This front housing bolts an 80 mm square planetary reducer to its machine and carries the output shaft's bearing, which brings 1,942 N radially and 800 N either way, while the ring housing brings 80 N m. In mm from the ring housing's face, toward the output: a ring bore of 69, with teeth up to −5.75; eight M3 screws reaching 6, 7° either side of the corners on a 74.5 circle; two 3 mm dowels reaching 5, on that circle at opposite flats; the machine's plate at 11, with a 70 H7 bore for a pilot 15 long and four M6 bolts at the corners on a 90 circle; a 25 × 52 × 15 bearing from 4.5; a 25 × 40 × 5 seal from 21. A cage turns inside, 54 across up to −2 and 50 up to 1.5; water jets strike the outside, the gantry carries the weight, and 1,500 are needed a year.

The gantry carries the weight, so I use 6061-T6, sawn from square bar, turned from both sides, milled square and anodised. The bearing sits partly in the flange and partly in the pilot, where 9 mm of wall backs it. A ledge with a 46 mm bore stops its outer ring toward the output; 800 N on that ledge is under 2 MPa. A circlip groove behind the bearing leaves room for a ring and a shim, which hold it the other way.

The spigot is 5.5 mm long and so ends 0.25 mm short of the ring's teeth. Its groove takes a 1 mm O-ring against the water. Inside, a 56 mm bore clears the 54 mm cage by 1 mm all round.

The M6 threads go right through the 11 mm flange, to give the bolts its full thickness. The M3 threads are blind and 8 mm deep, so the screws engage for 6 mm, twice their diameter. The dowel holes are reamed for a firm fit, because this housing holds the dowels.

The part in CadQuery (millimetres):

```python
"""Output housing."""

import math
import cadquery as cq

FRAME = 80
ADAPTER_LENGTH = 43
RING_LENGTH = 30
FLANGE_THICK = 11
PILOT_D, PILOT_LENGTH = 70, 15  # h7
BREAK = 0.3  # lead-in on the pilot and the shaft
SLIP = 0.02  # h7 or g6 in H7
SPIGOT_FIT = 0.015  # js7 in H7, a push fit; the bearings' bores are J7
CHAMFER = 0.5
BORE_RAMP = (0.35, 1)
GAP = 0.5  # where two pieces must not touch
FRONT_BEARING = (25, 52, 15)  # 6205, held both ways on both rings
OUTPUT_SEAL = (25, 40, 5)  # type TC
O_GROOVE_D, O_GROOVE_WIDTH, O_GROOVE_LAND = 67.4, 1.4, 0.8
# Circlip: groove_d, groove_width, thick
OUTPUT_CIRCLIP = (55, 2.15, 2)  # DIN 472, 52
SHIM_THICK = 0.5  # each is picked to drive its retaining rings against the far walls of their grooves
MOUNT_CIRCLE = 90
# Screws: d, pitch
M3 = (3, 0.5)
M6 = (6, 1)
TAP_RUN_OUT = 3  # pitches, drilled beyond the tap's tip
SCREW_CIRCLE = 74.5
SCREW_SPREAD = 7  # degrees to each side of a corner
FLANGE_THREAD_DEPTH = 8
DOWEL_D, DOWEL_LENGTH = 3, 40
DOWEL_DEPTH = (DOWEL_LENGTH - RING_LENGTH) / 2 + GAP
REAM_STOCK, REAM_RUN_OUT = 0.2, 0.6
DRILL_POINT = 140
SPIGOT_D = 69
FRONT_SPIGOT = 5.5
CAGE_ROOM_D = 56
ABUTMENT_D, SEAL_STOP_D, SEAL_STOP = 46, 36, 1
RING_AT = ADAPTER_LENGTH
FLANGE_AT = RING_AT + RING_LENGTH
PILOT_AT = FLANGE_AT + FLANGE_THICK
SHOULDER_AT = PILOT_AT + PILOT_LENGTH
CAGE_END_AT = 71
FRONT_O_RING_AT = FLANGE_AT - O_GROOVE_LAND - O_GROOVE_WIDTH / 2
OUTPUT_SEAL_AT = SHOULDER_AT - OUTPUT_SEAL[2]
ABUTMENT_AT = OUTPUT_SEAL_AT - SEAL_STOP - GAP
FRONT_BEARING_AT = ABUTMENT_AT - FRONT_BEARING[2]
OUTPUT_SHIM_AT = FRONT_BEARING_AT - SHIM_THICK
OUTPUT_CIRCLIP_AT = OUTPUT_SHIM_AT - OUTPUT_CIRCLIP[2]
CORNER_ANGLES = (45, 135, 225, 315)
SCREW_ANGLES = [corner + side * SCREW_SPREAD for corner in CORNER_ANGLES for side in (-1, 1)]
DOWEL_ANGLES = (0, 180)


def polar(radius, degrees):
    return radius * math.cos(math.radians(degrees)), radius * math.sin(math.radians(degrees))


def point_length(drill_d):
    return drill_d / 2 / math.tan(math.radians(DRILL_POINT / 2))


def contour(datum, *corners):
    """A turned contour as (diameter, z), with z from the station datum.

    A corner is (diameter, station), or (diameter, station, chamfer); a chamfer may be (radial, axial).
    The first and the last point say only where the end faces run.
    """
    points = []
    for before, (d, z, *cut), after in zip(corners, corners[1:], corners[2:]):
        if not cut:
            points.append((d, z - datum))
            continue
        radial, axial = cut[0] if isinstance(cut[0], tuple) else cut * 2
        for other_d, other_z, *_ in (before, after):
            if other_z == z:
                points.append((d + math.copysign(2 * radial, other_d - d), z - datum))
            else:
                points.append((d, z - datum + math.copysign(axial, other_z - z)))
    return points


def half_section(outside, bore=None):
    """The profile between two contours, to revolve about Z; without a bore it reaches the axis."""
    bore = bore or [(0, outside[0][1]), (0, outside[-1][1])]
    return cq.Workplane("XZ").polyline([(d / 2, z) for d, z in outside + bore[::-1]]).close()


def band(bore, outside, start, width):
    """The section of a groove or a flat ring."""
    return half_section([(outside, start), (outside, start + width)], [(bore, start), (bore, start + width)])


def clip_groove(clip, seat_d, start):
    """The section of a circlip's groove, in a bore or on a shaft."""
    groove_d, groove_width, _ = clip
    return band(*sorted((groove_d, 2 * seat_d - groove_d)), start, groove_width)


def blind_hole(d, depth, drill_d, drill_depth, mouth_d, pointed=True):
    """A tapped or reamed hole down from z = 0, with its countersunk mouth and the drill's run-out."""
    floor = -drill_depth - (point_length(drill_d) if pointed else 0)
    wall = [(drill_d, -drill_depth), (drill_d, -depth), (d, -depth), (d, (d - mouth_d) / 2), (mouth_d, 0)]
    return half_section(wall, [(0, floor), (0, 0)]).revolve()


def dowel_hole(d):
    return blind_hole(d, DOWEL_DEPTH, DOWEL_D - REAM_STOCK, DOWEL_DEPTH + REAM_RUN_OUT, DOWEL_D + 2 * BREAK)


def tapped_hole(screw, depth, pointed=True):
    d, pitch = screw
    return blind_hole(d, depth, d - pitch, depth + TAP_RUN_OUT * pitch, d + BREAK, pointed)


def facing_motor(z):
    return cq.Workplane(cq.Plane(origin=(0, 0, z), xDir=(1, 0, 0), normal=(0, 0, -1)))


FRONT_SPIGOT_AT = FLANGE_AT - FRONT_SPIGOT
OUTPUT_SPIGOT = contour(FLANGE_AT, (0, FRONT_SPIGOT_AT), (SPIGOT_D - SPIGOT_FIT, FRONT_SPIGOT_AT, BREAK), (SPIGOT_D - SPIGOT_FIT, FLANGE_AT), (FRAME, FLANGE_AT))
OUTPUT_PILOT = contour(FLANGE_AT, (FRAME, PILOT_AT), (PILOT_D - SLIP, PILOT_AT), (PILOT_D - SLIP, SHOULDER_AT, BREAK), (0, SHOULDER_AT))
OUTPUT_BORE = contour(
    FLANGE_AT,
    (FRAME, FRONT_SPIGOT_AT),
    (CAGE_ROOM_D, FRONT_SPIGOT_AT, CHAMFER),
    (CAGE_ROOM_D, CAGE_END_AT + GAP),
    (FRONT_BEARING[1], CAGE_END_AT + GAP, CHAMFER),
    (FRONT_BEARING[1], ABUTMENT_AT),
    (ABUTMENT_D, ABUTMENT_AT),
    (ABUTMENT_D, ABUTMENT_AT + GAP),
    (SEAL_STOP_D, ABUTMENT_AT + GAP),
    (SEAL_STOP_D, OUTPUT_SEAL_AT),
    (OUTPUT_SEAL[1], OUTPUT_SEAL_AT),
    (OUTPUT_SEAL[1], SHOULDER_AT, BORE_RAMP),
    (FRAME, SHOULDER_AT),
)

screw_thread = tapped_hole(M3, FLANGE_THREAD_DEPTH, pointed=False).val()
dowel_seat = dowel_hole(DOWEL_D).val()

housing = cq.Workplane("XY").rect(FRAME, FRAME).extrude(FLANGE_THICK)
housing = housing.union(half_section(OUTPUT_PILOT).revolve())

# Spigot with its O-ring groove, bearing seat and seal seat
groove_z = FRONT_O_RING_AT - O_GROOVE_WIDTH / 2 - FLANGE_AT
housing = (
    housing.union(half_section(OUTPUT_SPIGOT).revolve())
    .cut(band(O_GROOVE_D, SPIGOT_D, groove_z, O_GROOVE_WIDTH).revolve())
    .cut(half_section(OUTPUT_BORE).revolve())
    .cut(clip_groove(OUTPUT_CIRCLIP, FRONT_BEARING[1], OUTPUT_CIRCLIP_AT - FLANGE_AT).revolve())
)

# M6 threads right through the flange, for bolts from the machine's side
housing = (
    housing.copyWorkplane(cq.Workplane("XY", origin=(0, 0, FLANGE_THICK)))
    .polarArray(MOUNT_CIRCLE / 2, CORNER_ANGLES[0], 360, 4)
    .cskHole(M6[0], M6[0] + 2 * BREAK, 90)
)

# Blind threads for the housing screws, and dowels
screw_threads = (
    facing_motor(0)
    .pushPoints([polar(SCREW_CIRCLE / 2, angle) for angle in SCREW_ANGLES])
    .eachpoint(lambda loc: screw_thread.moved(loc), True)
)
dowel_seats = (
    facing_motor(0)
    .polarArray(SCREW_CIRCLE / 2, 0, 360, len(DOWEL_ANGLES))
    .eachpoint(lambda loc: dowel_seat.moved(loc), True)
)
housing = housing.cut(screw_threads).cut(dowel_seats)

result = housing
```
